A 14 g battery slides into a toy aircraft from the tail, and this door keeps it there. A child's finger must open it, with no tool and no loose piece.

Datum: the craft's centre, y toward the tail, heights from the floor. The doorway is 27.2 mm wide and runs from 51.5 to 71.5 mm. Its ceiling has an inner edge at y = 27.2. The bay's floor ends at y = 26, with its underside at 51.5 mm. A 1 mm steel pin crosses the doorway at y = 27.9, height 52.6, held in lugs outside the doorway. The battery is 25 mm wide, ends at y = 20 and has its top at 64 mm. A circuit board lies above at 69.8 mm, with its edge at y = 21. Two plugs and their leads are stowed on the floor between battery and door.

In a hard landing the battery pushes aft with 0.7 N. The door should swing well out of the way. Quantity: 200,000 a year.

No loose piece and no tool point to a latch moulded with the door. ABS is springy enough, and one injection moulding gives panel, hinge and spring.

The panel is 1.4 mm thick and 26.7 mm wide, with 0.25 mm play a side. The latch is a U that reaches forward to y = 17.5, through the gap between battery and board, which gives it some 20 mm of strip to bend. Its barb stands 0.6 mm above the ceiling's edge. A tab reaching y = 39 takes the fingertip. The tab's ears meet shoulders in the panel after about 1.6 mm, before the spring is overbent.

Two ribs stop 0.5 mm behind the battery, above the stowed plugs. Knuckles at both ends are bored 1.2 mm for the pin, and heels beside it meet the edge of the bay's floor and stop the door at about 136°. Side pins in the mould form the hinge holes.

One gap sets the height of the U's upper front corner, at y = 19. When the door swings, this corner turns about the pin, and the board's lower edge is 18.53 mm from the pin. At height 68.75 the corner's radius would be 18.44 mm. That would leave 0.09 mm, less than the 0.1 mm the door can shift on its pin, so the latch could catch on the board. The corner therefore lies 0.3 mm lower, at 68.45, on a radius of 18.18 mm, which leaves 0.35 mm. The strip is still 1.4 mm thick there.

The model, in CadQuery:

```python
"""Battery door. The door in the tail, with a U-shaped spring latch and two heels that stop it open."""

import math
import cadquery as cq

WALL = 1.0
DRAFT = 1.0
SEAM = 76
BATTERY, BATTERY_Y, BATTERY_Z, BAY_PLAY = (25, 42, 9), -22, 55, 0.5  # 3.7 V 500 mAh pack; its plug is stowed between it and the door
BATTERY_END = BATTERY_Y + BATTERY[1]
DOOR_RIB_X = 5.6
PORCH_W = 13.6
PORCH_TOP = 71.5
HINGE_Y = 27.9
HINGE_Z = 52.6
HINGE_PIN = 1
KNUCKLE_R = 1.6
KNUCKLE_L = 3
DOOR_Y = 28.2
DOOR_T = 1.4
DOOR_PLAY = 0.25
HEEL_L = 3.2
LATCH_W = 10
LATCH_TAB_W = 14
LATCH_EAR_Z = 67.9
LATCH_STOP_Z = 66.3
LATCH = [(28.6, 64.35), (19, 64.55), (17.5, 65.9), (17.5, 67.3), (19, 68.45), (23.6, 69.6), (26.4, 72.1), (26.95, 72.1), (27.2, 70.2), (39, 69.6),
         (39, 68.45), (26, 68.3), (19.7, 67.15), (19.3, 66.85), (19.3, 66.5), (19.7, 66.2), (28.6, 66)]  # y, z; the tab stands 3 clear of the tail, for a fingertip; the corner at (19, 68.45) swings past the circuit board with 0.35 to spare


def tan(degrees):
    return math.tan(math.radians(degrees))


def pad(xs, zs, tip, root, draft):
    """A block along y, over xs and zs at its tip, which widens by its draft toward root."""
    grow = abs(root - tip) * tan(draft)
    (x0, x1), (z0, z1) = sorted(xs), sorted(zs)
    return (
        cq.Workplane("XZ", origin=((x0 + x1) / 2, root, (z0 + z1) / 2))
        .rect(x1 - x0 + 2 * grow, z1 - z0 + 2 * grow)
        .extrude(root - tip, taper=draft)
    )


def span(middle, size):
    return middle - size / 2, middle + size / 2


def latch_band():
    """The latch's width, which narrows both ways from the door for draft."""
    half = [(LATCH_W / 2 - 0.2, DOOR_Y - 11), (LATCH_W / 2, DOOR_Y), (LATCH_W / 2 - 0.2, DOOR_Y + 11)]
    return (
        cq.Workplane("XY", origin=(0, 0, BATTERY_Z))
        .polyline(half + [(-x, y) for x, y in half[::-1]])
        .close()
        .extrude(SEAM - BATTERY_Z)
    )


half, top = PORCH_W - DOOR_PLAY, PORCH_TOP - DOOR_PLAY
door = (
    cq.Workplane("XZ", origin=(0, DOOR_Y, (HINGE_Z + 0.8 + top) / 2))
    .rect(2 * half, top - HINGE_Z - 0.8)
    .extrude(-DOOR_T)
    .edges("|Y")
    .fillet(0.6)
)
for z, width in ((LATCH[-1][1], LATCH_W), (LATCH_STOP_Z, LATCH_TAB_W)):  # the notch's shoulders stop the tab's ears before the spring is overbent
    door = door.cut(
        cq.Workplane("XY", origin=(0, DOOR_Y, z - 0.05))
        .box(width + 2 * WALL, 4 * DOOR_T, 8, centered=(True, True, False))
    )

heel = [(HINGE_Y, HINGE_Z - 0.6), (HINGE_Y + HEEL_L, HINGE_Z - 0.5), (HINGE_Y + HEEL_L, HINGE_Z + 0.5), (HINGE_Y, HINGE_Z + 0.6)]
for i in (-1, 1):
    x = i * (half - KNUCKLE_L / 2 - 0.05)
    door = door.union(
        cq.Workplane("YZ", origin=(x, HINGE_Y, HINGE_Z)).circle(KNUCKLE_R).extrude(KNUCKLE_L / 2, both=True)
    )
    door = door.union(
        cq.Workplane("YZ", origin=(x, 0, 0)).polyline(heel).close().extrude((KNUCKLE_L - 0.6) / 2, both=True)
    )

latch = cq.Workplane("YZ").polyline(LATCH).close().extrude(LATCH_W, both=True).intersect(latch_band())
door = door.union(latch)

tip, crest = LATCH[9]
tab = (
    cq.Workplane("YZ")
    .polyline(LATCH[8:12])
    .close()
    .extrude(LATCH_TAB_W, both=True)
    .intersect(pad(span(0, LATCH_TAB_W), (LATCH_STOP_Z, SEAM), tip, DOOR_Y, DRAFT))
)  # finger tab
door = door.union(tab)
for i in (-1, 1):  # its ears
    door = door.union(
        pad((i * (LATCH_W / 2 + 0.3), i * LATCH_TAB_W / 2), (LATCH_EAR_Z, crest - 0.3), DOOR_Y + 4, DOOR_Y, DRAFT)
    )
for x in (-DOOR_RIB_X, DOOR_RIB_X):  # ribs that keep the battery in
    door = door.union(
        pad(span(x, WALL), (BATTERY_Z + 2.2, BATTERY_Z + 5), BATTERY_END + BAY_PLAY, DOOR_Y + 0.5, DRAFT)
    )

door = door.cut(
    cq.Workplane("YZ", origin=(0, HINGE_Y, HINGE_Z)).circle(HINGE_PIN / 2 + 0.1).extrude(PORCH_W, both=True)
)

result = door
```
